- The inner half of the shell round a robot's left leg and foot. A steel tube inside carries the load; the shell takes kicks and mop water.
- Datum: the leg's middle plane, where the halves meet. Points are (height above floor, distance behind the wheel axle).
- It reaches from the deck at 92 to the hip at 526 mm, and follows the outer half's edge.
- The outer half has bosses 7.7 mm across with 2.8 pilots, ending 20 mm beyond the plane, at (105, -35), (228, 16), (228, 50), (336, -22), (446, -4), (446, 30) and (500, 52).
- Tube: 20 mm across, in the plane, from (92, 45) to (526, 6).
- A ridge on the deck stands 40 mm from the plane.
- The halves may shrink differently by some tenths.
- Seen from close by, in a choice of colours.
- 2,000 a year.

The shell carries little but is looked at, so it is a 2.5 mm ABS moulding, coloured in the pellets. It draws straight off the middle plane.

Seven wells reach 20 mm across that plane to the outer half's bosses. Screws enter from between the legs, where they show least, and their heads sit deep in the wells on 2.5 mm floors.

Two long mouldings never match exactly, so only two wells locate. The one at the knee (336, -22) has a round socket. The one in the foot (105, -35) has a socket with 1 mm of slot pointing at the knee, which stops rotation but allows a difference in length. All screw holes but the knee's are 4.4 mm for 3.5 mm screws.

Thin ribs at heights 215 and 433 have half-round saddles that grip the tube, so that the shell doesn't rattle. Tube and moulding may each be 0.1 mm off, so saddles 0.08 mm under the bare tube's size could still leave 0.12 mm of play. These are 21 mm across, and the tube is wrapped there in 1 mm foam tape, which has 0.4 to 0.6 mm of room on each side and so is always squeezed. The tape is 10 mm wide, to stay clear of the wells beside the tube. The ribs start at 0.8 mm at the middle plane and grow to 1.44 mm at the shell's crown, 58% of the wall. From 1.2 mm they would grow to 1.84 mm, 74%, and might show outside as sink marks; about 60% is the usual limit. The outer half's designer is asked for the same: 21 mm saddles, in ribs that start at 0.8 mm. At its widest the half stays just inside the 40 mm to the ridge.

The part in build123d (millimetres):

```python
"""Left leg inner. x is the height above the floor, y the distance behind the wheel axle, and z the distance from the leg's middle plane toward the other leg."""

import math
from bisect import bisect
from functools import cache
from itertools import accumulate
from build123d import *

WALL = 2.5
BLEND = WALL / 2
FLOOR, REGISTER = 2.5, 1.5  # under a screw's head; the socket in which a boss locates
SOCKET_SLOT, WIDE_PLAY = 1, 0.9  # one round and one slotted socket place a limb's halves; wide screw holes take up their shrinkage
LARGE = 3.5
DECK_Z = 92
THICK_PLATE = 5
CASTOR_H, SHIM = 70, 2
CHASSIS_Z = CASTOR_H + SHIM
CHASSIS_TOP = CHASSIS_Z + THICK_PLATE
HIP_Z = 526
LEG_END_DRAFT = 0.7
SHIN = [(84, -8, 74, -33, 33, 2.8, 0), (148, -15, 65, -34, 34, 2.8, 0), (215, -24, 74, -39, 39, 2.8, 0), (287, -32, 75, -39.5, 39.5, 2.9, 0), (358, -48, 62, -39.5, 39.5, 3.1, 0), (433, -34, 71, -39.5, 39.5, 3, 0), (532, -18, 88, -39, 39, 3, 0)]
FOOT = [(-76, -117, -58, -37, 37, 4.5, 0), (-41, -122, -53, -38, 38, 4.5, 0), (0, -134, -42, -39, 39, 4, 0), (51, -134, -42, -39, 39, 4, 0), (101, -127, -48, -38, 38, 4, 0)]  # along y
TUBE_D = 20
FOOT_Y = 46
HIP_Y = 6
SADDLES = (215, 433)
LEG_MEET = 20
FRAME_Z = 533
ALONG_Y = Plane((0, 0, 0), x_dir=(0, 1, 0), z_dir=(0, 0, 1))


def section(x, y0, y1, z0, z1, n, mid, slope, side):
    """The outline across X at x: y0 to y1 wide at height mid, z0 to z1 high. n: 2 an ellipse, 3 full, 6 nearly square; (above, below) if they differ. Both halves lean in from mid by slope, the draft."""
    y, half, edges = (y0 + y1) / 2, (y1 - y0) / 2, []
    for high, power in zip((z1 - mid, z0 - mid), n if isinstance(n, tuple) else (n, n)):
        if abs(high) < 1e-6:
            edges.append(Edge.make_line((x, y1, mid), (x, y0, mid)))
            continue
        lean = min(slope * abs(high), 0.6 * half)
        turns = [k * math.pi / 400 for k in range(401)]
        rise = [abs(math.sin(t)) ** (2 / power) if 0 < k < 400 else 0 for k, t in enumerate(turns)]
        fine = [Vector(x, y + (half - lean * r) * math.copysign(abs(math.cos(t)) ** (2 / power), math.cos(t)), mid + high * r) for t, r in zip(turns, rise)]
        run = [0, *accumulate((b - a).length for a, b in zip(fine, fine[1:]))]
        spots = [(bisect(run, s := run[-1] * k / 12) - 1, s) for k in range(1, 12)]
        points = [fine[0], *(fine[i] + (fine[i + 1] - fine[i]) * ((s - run[i]) / (run[i + 1] - run[i])) for i, s in spots), fine[-1]]
        ways = [Vector(0, -lean, way * high).normalized() * (run[-1] / 12) for way in (1, -1)]
        edges.append(Edge.make_spline(points, ways, parameters=list(range(13)), scale=False))
    return Wire([edges[side < 0], Edge.make_line((x, y0, mid), (x, y1, mid))] if side else edges)


def rounded(s, depth, how):
    """Rows that close the end s over depth: a "dome", a barrel about "y" or "z" (which narrows at its tip, for draft), or "flat" with an edge of that radius."""
    x, y0, y1, z0, z1, n, mid = s
    y, out = (y0 + y1) / 2, []
    for f in (0.12, 0.2, 0.3, 0.4, 0.5, 0.6, 0.7, 0.8, 0.87, 0.93, 0.97, 0.99, 1):
        fy, fz = {"dome": (f, f), "y": (1, f), "z": (f, 1 - (1 - f) ** 4 * 1.3), "flat": (1, 1)}[how]
        edge = abs(depth) * (1 - f) * (how == "flat")
        out.append((x + depth * (1 - math.sqrt(1 - f * f)), y + (y0 - y) * fy + edge, y + (y1 - y) * fy - edge, mid + (z0 - mid) * fz + edge, mid + (z1 - mid) * fz - edge, n, mid))
    return out


def even(rows):
    """Rows at even steps, on curves that pass through the given ones and never overshoot them: a loft through uneven sections bulges."""
    flat = [(*r[:5], *(r[5] if isinstance(r[5], tuple) else (r[5], r[5])), r[6]) for r in rows]
    steps = [math.hypot(b[0] - a[0], max(abs(v - u) for u, v in zip(a[1:5], b[1:5]))) for a, b in zip(flat, flat[1:])]
    rates = [[(v - u) / h for u, v in zip(a, b)] for a, b, h in zip(flat, flat[1:], steps)]
    slopes = [rates[0], *([2 * p * q / (p + q) if p * q > 0 else 0 for p, q in zip(a, b)] for a, b in zip(rates, rates[1:])), rates[-1]]
    out, count = [], min(max(round(sum(steps) / 15), 20), 40)
    for i in range(count):
        s, k = i * sum(steps) / (count - 1), 0
        while k < len(steps) - 1 and s > steps[k]:
            s, k = s - steps[k], k + 1
        t, h = s / steps[k], steps[k]
        r = [(1 + 2 * t) * (1 - t) ** 2 * a + t * (1 - t) ** 2 * h * p + t * t * (3 - 2 * t) * b + t * t * (t - 1) * h * q for a, b, p, q in zip(flat[k], flat[k + 1], slopes[k], slopes[k + 1])]
        out.append((*r[:5], (r[5], r[6]), r[7]))
    return out


def laid(rows, wall, start, end, past):
    rows = [(*r[:5], r[5] if len(r) > 5 else 2.5, r[6] if len(r) > 6 else (r[3] + r[4]) / 2) for r in rows]
    if wall:
        slope = lambda k, i: (rows[min(k + 1, len(rows) - 1)][i] - rows[max(k - 1, 0)][i]) / (rows[min(k + 1, len(rows) - 1)][0] - rows[max(k - 1, 0)][0])
        rows = [(r[0], *(r[i] + wall * math.hypot(1, slope(k, i)) * (1 if i % 2 else -1) for i in range(1, 5)), *r[5:]) for k, r in enumerate(rows)]
    for way, how in ((1, start), (-1, end)):
        first, rest = (rows[0], rows[1:]) if way > 0 else (rows[-1], rows[-2::-1])
        first = (first[0] + way * (wall if how else -past * bool(wall)), *first[1:])
        rows = ((rounded(first, way * max(how[0] - wall, 1), how[1]) if how else [first]) + rest)[::way]
    return even(rows)


def body(rows, wall=0.0, start=None, end=None, side=0, past=1.0, draft=1.5, at=Plane.XY):
    """A smooth solid along X through rows (x, y0, y1, z0, z1, n, mid); n and mid may be left off; mid = z0 (a flat bottom) is for solid bodies with square or dome ends only.
    start, end: (depth, "dome", "y", "z" or "flat") closes that end inside the first or last x, round or with an edge radius, and the next row lies further in than depth; None cuts it square and leaves it open.
    With wall: the room inside, which runs past an open end. side: 1 or -1 gives only what lies above or below mid; a room then reaches 1 past it, so that a half shell is the one less the other. at: where X, Y and Z lie."""
    rows = [(*r[:6], r[6] - side * bool(wall)) for r in laid(rows, wall, start, end, past)]
    near = [(rows[max(k - 1, 0)], rows[min(k + 1, len(rows) - 1)]) for k in range(len(rows))]
    steep = [min(math.hypot(1, max(abs(b[1] - a[1]), abs(b[2] - a[2])) / (b[0] - a[0])), 4) for a, b in near]
    return Solid.make_loft([at * section(*r, math.tan(math.radians(draft)) * s, side) for r, s in zip(rows, steep)])


def slope(degrees):
    return math.tan(math.radians(degrees))


def behind(shape, point, normal):
    """What lies behind a plane."""
    return shape.split(Plane(point, z_dir=normal), keep=Keep.BOTTOM)


def inside_corners(shape):
    """Its edges where two faces meet in a sharp hollow corner."""
    sides = {}
    for face in shape.faces():
        for edge in face.edges():
            sides.setdefault(edge, []).append((face.normal_at(edge @ 0.5), edge % 0.5))
    return ShapeList(edge for edge, ((out, along), *others) in sides.items() if any(out.cross(along).dot(other) > 0.1 for other, _ in others))


def post(x, y, z0, z1, d, draft=0.5):
    """A round post, d across at z0, that thickens toward z1."""
    high, plane = abs(z1 - z0), Plane((x, y, z0), z_dir=(0, 0, z1 - z0))
    return Solid.make_cone(d / 2, d / 2 + high * slope(draft), high, plane) if draft else Solid.make_cylinder(d / 2, high, plane)


def rod(a, b, d):
    way = Vector(b) - Vector(a)
    return Solid.make_cylinder(d / 2, way.length, Plane(a, z_dir=way))


def well(x, y, end, root, screw, register=0):
    """The tube in which a screw's head lies sunk; with a register it reaches over the boss that it meets."""
    return post(x, y, end - math.copysign(register, root - end), root, 2 * screw + 4.2)


def well_holes(x, y, end, root, screw, register=0):
    way = math.copysign(1, root - end)
    holes = [post(x, y, end + way * FLOOR, root, 2 * screw + 0.8), post(x, y, end - way, end + way * (FLOOR + 1), screw + 0.4, 0)]
    return holes + [post(x, y, end, end - way * 2 * register, 2.2 * screw + 0.2, 1)] if register else holes


def slotted_socket(x, y, end, screw, toward):
    """A socket under a well, in which a boss may lie nearer to or farther from the point toward."""
    with BuildPart() as socket:
        with BuildSketch(Plane((x, y, end), x_dir=(toward[0] - x, toward[1] - y, 0), z_dir=(0, 0, 1))):
            SlotCenterToCenter(SOCKET_SLOT, 2.2 * screw + 0.2)
        extrude(amount=-2 * REGISTER, taper=-1)
    return socket.part


def rib(a, b, top, root, thick=1.2, draft=0.5):
    """A rib from a to b that thickens from its top to its root."""
    a, b = Vector(a), Vector(b)
    along = (b - a).normalized()
    across = Vector(-along.Y, along.X)
    ring = lambda z, more: Wire.make_polygon([p + along * more * e + across * (thick / 2 + more) * s + Vector(0, 0, z) for p, e, s in ((a, -1, -1), (b, 1, -1), (b, 1, 1), (a, -1, 1))])
    return Solid.make_loft([ring(top, 0), ring(root, abs(root - top) * slope(draft))], ruled=True)


TUBE_MIDDLE = (FOOT_Y + HIP_Y) / 2, (CHASSIS_TOP + FRAME_Z) / 2
TUBE_LEAN = math.degrees(math.atan2(FOOT_Y - HIP_Y, FRAME_Z - CHASSIS_TOP - THICK_PLATE))


def tube_y(z):
    return TUBE_MIDDLE[0] - (z - TUBE_MIDDLE[1]) * slope(TUBE_LEAN)


LEG_BOSSES = [(105, -35), (336, -22), (500, 52), *[(x + 13, round(tube_y(x + 13)) + y) for x in SADDLES for y in (-17, 17)]]


def leg_skin(wall, side):
    with BuildPart() as skin:
        add(body(SHIN, wall, side=side))
        add(body(FOOT, wall, start=(24, "z"), end=(14, "z"), side=side, at=ALONG_Y))
        fillet(inside_corners(skin.part).sort_by(Axis.X)[-1], BLEND + wall)  # the ankle
    return skin.part


def leg_ends(shape, side):
    """Cut to length at sole and hip."""
    return behind(behind(shape, (DECK_Z + 0.1, 0, 0), (-1, 0, side * slope(LEG_END_DRAFT))), (HIP_Z, 0, 0), (1, 0, side * slope(LEG_END_DRAFT)))


def leg_half(side, fittings):
    with BuildPart() as half:
        add(leg_skin(0, side))
        with BuildPart(mode=Mode.SUBTRACT):
            add(leg_skin(WALL, side))
            add([rib((x, -70), (x, 110), 0, side * 45, 0.8) for x in SADDLES] + fittings, mode=Mode.SUBTRACT)  # thin, so that their roots leave no sink marks
        add([rod((x - 4, tube_y(x - 4), 0), (x + 4, tube_y(x + 4), 0), TUBE_D + 1) for x in SADDLES], mode=Mode.SUBTRACT)  # saddles for the tube in its 1 mm foam tape, which they squeeze to half
    return leg_ends(half.part, side)


@cache
def make_left_leg_inner():
    at_foot, at_knee, *others = LEG_BOSSES
    registers = {at: 0 if at in others else REGISTER for at in LEG_BOSSES}
    wells = [well(*at, -LEG_MEET, 45, LARGE, register) for at, register in registers.items()]
    with BuildPart() as half:
        add(leg_half(1, wells))
        add([behind(w, (0, 0, 0), (0, 0, 1)) for w in wells])
        add([hole for at in LEG_BOSSES for hole in well_holes(*at, -LEG_MEET, 45, LARGE, REGISTER if at == at_knee else 0)], mode=Mode.SUBTRACT)
        add([post(*at, -LEG_MEET, FLOOR - LEG_MEET, LARGE + WIDE_PLAY, 0) for at in (at_foot, *others)], mode=Mode.SUBTRACT)
        add(slotted_socket(*at_foot, -LEG_MEET, LARGE, at_knee), mode=Mode.SUBTRACT)
    return half.part


result = make_left_leg_inner()
```
